When a hoist's hand chain is let go, a pawl stops the brake's ratchet from turning back. There are two on opposite sides, but either must hold alone. Places are (right, up) from the ratchet's axis.

- Pivot pin: 7.3 mm, at (44, 24). Between its shoulder and its clip there is 5.3 mm.
- Ratchet: 4.7 mm thick, 24 teeth. The stopping faces are radial, from 35 to 39 mm radius, and the one to catch lies on the line straight to the right. It pushes upward.
- Torque to hold: 16.3 N m, 20.4 on test.
- Spring: a 1 mm wire end, parallel to the pin, presses toward the ratchet at (51, 10).
- It must never be pushed out of mesh by the load, and it clicks over every tooth while lifting.

What matters most is the line of force. The tooth pushes straight up at a radius of about 37 mm, and the pivot lies nearly 7 mm outside that line. So the load itself swings the nose inward, and the spring only has to bring it into the tooth.

On test the nose takes 20.4 N m / 37 mm, about 550 N. The arm is 9.5 mm wide and 5 mm thick at its narrowest straight part, and the force runs 8.5 mm beside its middle, which gives about 75 MPa. The end face is 5 mm wide and covers 3.5 mm of the tooth.

The outline is flat, so I cut it by laser from 5 mm C45, ream the 7.5 mm pivot hole and harden it against the endless clicking. An eye of 9 mm radius surrounds the hole. The back is a straight edge, 6.5 mm outside the pivot, where the spring's wire lies.

The part in OpenSCAD (millimetres):

```openscad
// Pawl. Its pivot lies outside the tooth's line of force, so the load draws it in.
// The origin is the pivot; the ratchet's axis lies at (-44, -24) from it.

$fn = 96;

PLATE_T = 5;
RATCHET_ROOT = 35;
PAWL_AT = [44, 24];
PAWL_PIN_D = 7.5;
PAWL_EYE = 9;
PAWL_WIRE = 1;
PAWL_COIL = 7;

x = RATCHET_ROOT + 0.5 - PAWL_AT[0];
y = -PAWL_AT[1];
back = PAWL_COIL - PAWL_WIRE / 2;  // the spring's leg bears here

module pawl() {
    linear_extrude(PLATE_T)
        difference() {
            union() {
                circle(PAWL_EYE);
                polygon([[x, y], [x + 5, y], [back, -17], [back, 0], [-3, 0], [-3, -13]]);
            }
            circle(d = PAWL_PIN_D);
        }
}

pawl();
```
